Design the roof plate over the truck's drive compartment, 40 a year. It must come off for service.

Datum: the compartment's rear end at mid-width, y forward.
- It rests on two side plates, 30 mm thick, centred at x ±560, with M12 threads at y 35, 165 and 395. It may cover y 0 to 425.
- Mast braces pull on lugs fixed to it at x ±540, y 285, with feet 90 mm long and pins 65 mm above the plate: up to 26 kN each, leaning 15° forward.
- A post stands at y 337, with M10 screws at ±72 (x) and ±52 (y) from its centre; cables pass down inside it.
- A beacon sits at y 215: 12 mm neck, M4 screws at x ±36.
- Two fans with finger guards, 200 mm square, hang below at x ±300, y 145, with M5 screws at ±85. Each moves 500 m³/h upward.

The braces decide the thickness. Each lifts the deck with 25 kN between screws 230 mm apart. Because the pull leans forward above the plate, about 14 kN goes to the rear screw, 75 mm from the lug's foot. That is 1.05 kN·m; if a 100 mm strip carries it, 15 mm plate sees 280 MPa. I therefore take 15 mm S355, laser-cut, with the lugs welded on. This edge deserves a load test.

The plate is 1,144 × 425 mm, 3 mm inside the side plates' outer faces. It lifts off once the mast is lowered and empty, the braces' pins are drawn, the post is off and six M12 screws are out. Their 13.5 mm holes leave only 5 mm of metal outside them, because the threads sit in the middle of a 30 mm edge.

Four slots of 180 × 24 mm over each fan give 0.0168 m², or 8 m/s at 500 m³/h. The bars between them are 16 mm wide. Fingers fit through the slots, so the fans need their guards.

A 60 mm hole passes the post's cables. Post, beacon and fan screws find their threads in the plate itself.

The part in CadQuery (millimetres):

```python
"""Deck, its underside on z = 0. The brief's y = 0 is y = 475 here."""

import math
import cadquery as cq

SIDES = (-1, 1)
CLEAR = {3: 3.4, 4: 4.5, 5: 5.5, 6: 6.6, 8: 9, 10: 11, 12: 13.5, 16: 17.5, 20: 21.5}
SIDE_X = 545
SIDE_T = 30
SIDE_OUT = SIDE_X + SIDE_T
TOWER_Y = 475
TOWER_Z = 1390
BAY_Y = (900, 1625)
DECK_T, DECK_SCREW_Y, EDGE_X = 15, (510, 640, 870), SIDE_X + SIDE_T / 2
DECK_Z = TOWER_Z + DECK_T
FAN_AT = (300, 620)
FAN_SCREW = 85
VENT_X = (240, 280, 320, 360)
BRACE_FOOT = 760
BRACE_TILT = 15
BRACE_LUG_H = 65
BRACE_Z = DECK_Z + BRACE_LUG_H
CROSSBAR_Z = 2008
CROSSBAR = 60
CROSSBAR_Y = BRACE_FOOT + (CROSSBAR_Z - BRACE_Z) * math.tan(math.radians(BRACE_TILT))
POST = 100
POST_PLATE_T = 12
POST_SCREW = (72, 52)
POST_Y = CROSSBAR_Y - CROSSBAR / 2 - POST_PLATE_T - POST / 2
BEACON_Y = 690
BEACON_SCREW = 36


def grid(xs, ys):
    return [(x, y) for x in xs for y in ys]


def both(*values):
    return [side * v for v in values for side in SIDES]


FAN_HOLES = grid(both(FAN_SCREW), both(FAN_SCREW))

plate = (
    cq.Workplane("XY")
    .center(0, (TOWER_Y + BAY_Y[0]) / 2)
    .rect(2 * (SIDE_OUT - 3), BAY_Y[0] - TOWER_Y)
    .extrude(DECK_T)
    .edges("|Z")
    .fillet(8)
)

plate = (
    plate.faces(">Z")
    .workplane(origin=(0, 0, DECK_T))
    .pushPoints(grid(both(EDGE_X), DECK_SCREW_Y))
    .hole(CLEAR[12])
    .pushPoints([(0, POST_Y)])
    .hole(60)
    .pushPoints([(0, BEACON_Y)])
    .hole(13)
    .pushPoints(grid(both(BEACON_SCREW), [BEACON_Y]))
    .hole(4)
    .pushPoints([(x, POST_Y + y) for x, y in grid(both(POST_SCREW[0]), both(POST_SCREW[1]))])
    .hole(10)
    .pushPoints(grid(both(*VENT_X), FAN_AT[1:]))
    .slot2D(180, 24, 90)  # vents over the fans
    .cutBlind(-DECK_T)
    .pushPoints([(middle + x, FAN_AT[1] + y) for middle in both(FAN_AT[0]) for x, y in FAN_HOLES])
    .hole(5)
)

result = plate
```
